Door hinges on a steel cabinet are screwed to a jamb of only 1.5 mm sheet. Behind each hinge, something must carry its load to the frame post beside it.

Measured from the post's side face and the jamb's rear face:
- Post: steel tube, 40 mm wide and 100 mm deep with a 1.5 mm wall, its flat side square to the jamb. The jamb's rear face meets that side 20 mm behind the post's front.
- Hinge bracket, on the jamb's front: 76 mm high, its foot 18.5 to 32.5 mm from the post. It has two M5 threads 25.5 mm from the post, 60 mm apart. Screws come from behind, and the bracket must shift 0.5 mm each way to find its hinge line.
- Hinge pin: 14.5 mm from the post, 33.5 mm in front.
- The door opening begins 48 mm from the post.
- Worst load, at the lowest hinge: a 22 m/s gust on the open door pulls the pin outward with 3.4 kN and toward the post with 1.9 kN, or the reverse.
- Yearly need: 2000.

The hinge would bend a 1.5 mm jamb, so a flat plate behind it takes the screws' pull and hands it to the post, through which it passes.

At the post's side the pin's forces add up to 3.4 kN × 14.5 mm + 1.9 kN × 36.5 mm = 119 N·m, the second lever being taken to the middle of the plate. A plate 88 mm high and 6 mm thick has 528 mm³ there, which gives 225 MPa without any help from the jamb. S235 only just bears that, and welds readily to the post.

The post's wall wouldn't bear it from a weld along the plate's edge alone. Bent on both sides of such a weld, it gives way at about 2 × 88 mm × (1.5 mm)² / 4 × 235 MPa = 23 N·m, a fifth of the load, and the jamb is no thicker. So the plate is 82 mm wide: 40 mm of it pass through slots in both sides of the post, and it is welded to both. They take the moment in their own plane, as two opposite forces of 119 N·m / 38.5 mm = 3.1 kN. With the pin's pull of 3.4 kN the near side bears 6.5 kN, or 49 MPa over 88 mm of its 1.5 mm wall.

The post's designer is asked for these slots, 88.5 mm high and 6.5 mm wide, in both sides at each hinge, their middle 23 mm behind the post's front. The near weld runs along the plate's rear face, clear of the jamb. The far one is dressed flush, so that the cabinet's side wall lies flat on the post.

The height leaves 6 mm beyond the bracket at each end. The 42 mm outside the post reach 9.5 mm past the bracket's foot and still stop short of the door opening.

Both holes are 6 mm, so the M5 screws can move by 0.5 mm while the hinges are lined up. Outline and holes are cut by laser in one go, and the plate is coated once it is welded in.

CAD program (build123d, mm):

```python
"""Hinge doubler. Backs the jamb behind a hinge; it passes through the post, whose near side is at x = 0, and is welded to both its sides."""

from build123d import *

T = 1.5
WIDTH = 900
TUBE = 40
WALL_X = WIDTH / 2 - T  # inner face of the side walls
CLEAR_W = 2 * (WALL_X - TUBE)
HINGE_X = -394
HINGE_H = 76
HINGE_SCREW_X = 11
HINGE_SCREWS = 60
HINGE_HOLE = 6  # for M5: each bracket finds its leaf's line before it is tightened
DOUBLER_W, DOUBLER_T = 82, 6  # the post takes up TUBE of the width
SIDES = (-1, 1)


def circles(places, d):
    with BuildSketch() as holes:
        with Locations(*places):
            Circle(d / 2)
    return holes.sketch


with BuildPart() as doubler:
    with BuildSketch():
        with Locations((DOUBLER_W / 2 - TUBE, 0)):
            RectangleRounded(DOUBLER_W, HINGE_H + 2 * DOUBLER_T, 2)
        add(circles([(CLEAR_W / 2 + HINGE_X + HINGE_SCREW_X, s * HINGE_SCREWS / 2) for s in SIDES], HINGE_HOLE), mode=Mode.SUBTRACT)
    extrude(amount=DOUBLER_T)

result = doubler.part
```
